The grinding head hangs on two lift arms, and each arm is joined to it by one pin that must come out by hand when the head is taken off.

From the outer face inward the pin crosses a 15 mm lug, a 2 mm gap, the 20 mm arm, another 2 mm gap, a second 15 mm lug and a 20 mm long collar welded to it. All bores are 32 mm. The collar has a 6.3 mm cross hole at half its length for a 6 mm ring pin, whose sprung ball makes it 7 mm across. Outside the outer lug nothing is in the way.

If the head jams and one side takes everything, the arm pulls with 17 kN across the pin. The arm also swings about it by 5 degrees each way, in wet grit. Two per machine, 120 a year.

With 17 kN on the arm and the lugs' middles 39 mm apart, the bending moment is 17,000 × (39/4 − 20/8) = 123,000 Nmm. A 31.7 mm pin has a section modulus of 3,127 mm³, so it sees 39 MPa. Strength is ample; the bores set the diameter, and 0.3 mm of play keeps a gritty pin free to slide. 42CrMo4 is chosen against wear and dents. The pin is turned, cross-drilled and blackened.

A head 38 mm across and 5 mm thick stops it at the outer lug. The shank is 76 mm long, 2 mm more than lugs and collar, with a 2.5 mm chamfer to find the bores. The head alone would not let the pin come out by hand: it lies flat on the lug and gives fingers only a 4 mm rim, and the tip stands out just 2 mm to push on. So the head carries a knob: a neck 20 mm across and 20 mm long, then a disc 38 mm across and 6 mm thick, turned from the same bar. Fingers reach 9 mm behind the disc, and the knob ends 31 mm outside the lug, where nothing is in the way.

The cross hole is 8.5 mm, wide enough for the ring pin's ball, and lies in line with the collar's. Set 1.15 mm nearer the head, its far wall would lie 0.1 mm from the ring pin and keep the pull pin from creeping outward. But lugs and collar are welded, and the collar's hole can end up 1 mm further in or out; with its play in the collar the ring pin would have only 0.25 mm to give toward the tip, and then it would not go in. In line, it has 1.4 mm each way. The pull pin can creep out by 2.4 mm at most, which does no harm.

The part in OpenSCAD (millimetres):

```openscad
// Pull pin. Its head and the knob to draw it by lie above z = 0; the ring pin goes through it and the collar.

$fn = 96;

PIN_D = 32;
LUG_T = 15;
ARM_T = 20;
ARM_OUT = 612;
LUG_OUT = ARM_OUT + 2 + LUG_T;
LUG_IN = ARM_OUT - ARM_T - 2;
PIN_GRIP = LUG_OUT - LUG_IN + LUG_T;
COLLAR_L = 20;

r = PIN_D / 2 - 0.15;
tip = -PIN_GRIP - COLLAR_L - 2;
head_r = PIN_D / 2 + 3;

difference() {
    rotate_extrude()
        polygon([
            [0, tip],
            [r - 2.5, tip], [r, tip + 2.5],
            [r, 0],
            [head_r, 0],
            [head_r, 4], [head_r - 1, 5],
            [10, 5],
            [10, 25],
            [head_r - 1, 25], [head_r, 26],
            [head_r, 30], [head_r - 1, 31],
            [0, 31]
        ]);

    // wide enough for the ring pin's ball, and in line with the collar's hole
    translate([0, -PIN_D, -PIN_GRIP - COLLAR_L / 2])
        rotate([-90, 0, 0])
            cylinder(d = 8.5, h = 2 * PIN_D);
}
```
